We need the plate that carries a travel motor behind the track frame of an underwater crawler; 120 a year. Measure from the motor shaft's axis. The frame's flat end, which carries it, lies 133 mm ahead. The motor has an SAE A flange: pilot 82.55 mm, 6 high, and two M12 bolts 106.4 apart, one above the other. Its shaft reaches 58 mm past the flange and has a 36 mm collar. Only 16 mm is free behind the motor, so it can't be drawn out along its axis.

Two 8 mm gussets will meet the outboard face, with outer faces 75 mm above and below the axis, ending 30 mm behind it. The belt's inside passes round at 113 mm radius. The sprocket's middle is 50 mm outboard of the flange face. Worst case there: 9.7 kN forward and 420 N m.

The motor has to be located closely, yet enter from behind. So the 82.6 mm pilot bore opens rearward into a 38 mm slot. The shaft's collar slides through it, and the last few millimetres along the axis seat the pilot.

The plate is S355, 10 mm thick, cut by laser; only the pilot is bored. The sprocket's pull acts 45 mm from the plate's middle, giving 437 N m. The two strips beside the bore, less the bolt holes, total about 41 mm, and alone would see 437,000/690 = 633 MPa, far above yield. The gussets turn the plate into a channel and take that bending, so its edges run straight at 75 mm above and below to meet them.

Behind the gussets the corners taper to 30 mm half height at 65 mm from the axis, well inside the belt. The bolt holes are 13 mm.

CAD program (build123d, mm):

```python
"""Motor plate, about the motor shaft's axis; x points to the rear and y up."""

from build123d import *

BELT_PITCH = 76
BELT_LINKS = 27
TEETH = 10
AXLE_X = (BELT_LINKS - TEETH) * BELT_PITCH / 4
BEAM_X = (-230, 190)
MOTOR_PLATE_T, MOTOR_PLATE_R, MOTOR_PLATE_END, MOTOR_SLOT = 10, 75, 30, 38  # the shaft slides in through the slot
MOTOR_PILOT = 82.55
MOTOR_BOLTS = 106.4
CUT = Mode.SUBTRACT
SIDES = (-1, 1)  # below and above the axis


def holes(d, centres):
    """Round holes in the open sketch."""
    with Locations(*centres):
        Circle(d / 2, mode=CUT)


MOTOR_PLATE_BOLTS = [(0, side * MOTOR_BOLTS / 2) for side in SIDES]
PILOT_BORE = MOTOR_PILOT + 0.05

root = BEAM_X[1] - AXLE_X
with BuildPart() as plate:
    with BuildSketch():
        half = [(root, MOTOR_PLATE_R), (MOTOR_PLATE_END, MOTOR_PLATE_R), (MOTOR_PLATE_R - 10, MOTOR_PLATE_END)]
        Polygon(*[(x, -y) for x, y in half], *half[::-1], align=None)
        holes(PILOT_BORE, [(0, 0)])
        Rectangle(MOTOR_PLATE_R, MOTOR_SLOT, align=(Align.MIN, Align.CENTER), mode=CUT)
        holes(13, MOTOR_PLATE_BOLTS)
    extrude(amount=MOTOR_PLATE_T)

result = plate.part
```
